Close the rear of a submerged motor and carry its rear bearing and seals. Water for the pump flows past outside, so the shape should guide it.

Measure z aft from the motor housing's rear face, in mm.
- Housing: 72 outside, bore 56; four M4 threads on a 64 circle. The windings end at z = -9.
- Ball bearing, 26 outside: z = 20 to 28, free to slide. Behind it a wave washer, 1.4 high and 0.3 thick, preloads it with 40 N.
- Two lip seals, 22 outside: z = 30 to 44. The shaft there is 9.97.
- Four struts of the pod centre on this piece; they leave a 27.3 circle from z = 41 to 47.6.
- The impeller begins at z = 50.
- The front bearing is bonded into the housing and holds the shaft. If that bond fails, running astern pushes this bearing aft with up to 125 N.

Salt water; 3,000 a year.

Bearing, seals and housing must share one axis, so the piece is turned from aluminium 6061, with its seats bored true to the spigot. Anodising protects it from salt water.

- An 8 mm spigot enters the housing's bore. Its groove leaves 1.6 mm for a 2 mm O-ring, a squeeze of 20%.
- A 6 mm flange takes the four M4 screws.
- The bearing's 26 mm bore ends in a shoulder at z = 29.4, behind the washer. If the front bearing's bond fails, astern thrust above 40 N presses the washer down until the bearing is stopped by this shoulder; the shaft can then shift by up to 1.1 mm.
- The seals sit in a 22 mm bore, stopped by a 2.5 mm end wall with a 13 mm hole.
- Outside, a cone narrows from 55 to 27 mm and leads the water to the pump. The 27 mm cylinder behind it guides the struts with 0.15 mm of play.

The part in FreeCAD (millimetres):

```python
"""Motor nose. The motor housing's rear face, z = 0 in the brief, lies at z = 132 here."""

import FreeCAD as App
import Part
from FreeCAD import Vector

NOSE_R = 13.5
CAN_END = 132
CAN_R = 36
CAN_BORE = 56
CAN_SCREW_R = 32
CAN_SCREWS = 4
CAN_SPIGOT = 8
NOSE_FLANGE = 6
GROOVE_D = 52.8
GROOVE_W = 2.7
BEARING_OD = 26
BEARING_W = 8
BEARING_Z = (64, 152)
SEAL_OD, SEAL_W, SEAL_Z, WAVE_H = 22, 7, 162, 1.4
SEAL_END = SEAL_Z + 2 * SEAL_W
NOSE_END, NOSE_HOLE = SEAL_END + 2.5, 13


def turned(*profile):
    """A body of revolution about z from (radius, z) points."""
    points = [Vector(r, 0, z) for r, z in profile]
    face = Part.Face(Part.makePolygon(points + points[:1]))
    return face.revolve(Vector(0, 0, 0), Vector(0, 0, 1), 360)


GROOVE_Z = (CAN_SPIGOT - GROOVE_W) / 2  # from either end of the spigot
SPIGOT = CAN_BORE / 2 - 0.03
NOSE_Z, NOSE_BACK, WASHER_Z = CAN_END - CAN_SPIGOT, CAN_END + NOSE_FLANGE, BEARING_Z[1] + BEARING_W + WAVE_H
GROOVE = [(SPIGOT, NOSE_Z + GROOVE_Z), (GROOVE_D / 2, NOSE_Z + GROOVE_Z), (GROOVE_D / 2, CAN_END - GROOVE_Z), (SPIGOT, CAN_END - GROOVE_Z)]
NOSE_SPIGOT = [(SPIGOT - 0.5, NOSE_Z), (SPIGOT, NOSE_Z + 0.5), *GROOVE, (SPIGOT, CAN_END), (CAN_R, CAN_END), (CAN_R, NOSE_BACK)]
NOSE_CONE = [(NOSE_R - 0.6, NOSE_END), (NOSE_R, NOSE_END - 1), (NOSE_R, NOSE_END - 6), (27.5, NOSE_BACK + 4), (27.5, NOSE_BACK)]
NOSE_BORE = [(22, NOSE_Z), (22, CAN_END + 4), (BEARING_OD / 2, CAN_END + 15), (BEARING_OD / 2, WASHER_Z), (SEAL_OD / 2 + 0.2, WASHER_Z), (SEAL_OD / 2, SEAL_Z), (SEAL_OD / 2, SEAL_END)]

nose = turned(*NOSE_SPIGOT, *NOSE_CONE[::-1], (NOSE_HOLE / 2, NOSE_END), (NOSE_HOLE / 2, SEAL_END), *NOSE_BORE[::-1])

hole = Part.makeCylinder(4.5 / 2, NOSE_FLANGE + 1.5, Vector(CAN_SCREW_R, 0, CAN_END - 0.5))
NOSE_HOLES = [hole.rotated(Vector(0, 0, 0), Vector(0, 0, 1), k * 360 / CAN_SCREWS) for k in range(CAN_SCREWS)]

result = nose.cut(NOSE_HOLES)
Part.show(result)
```
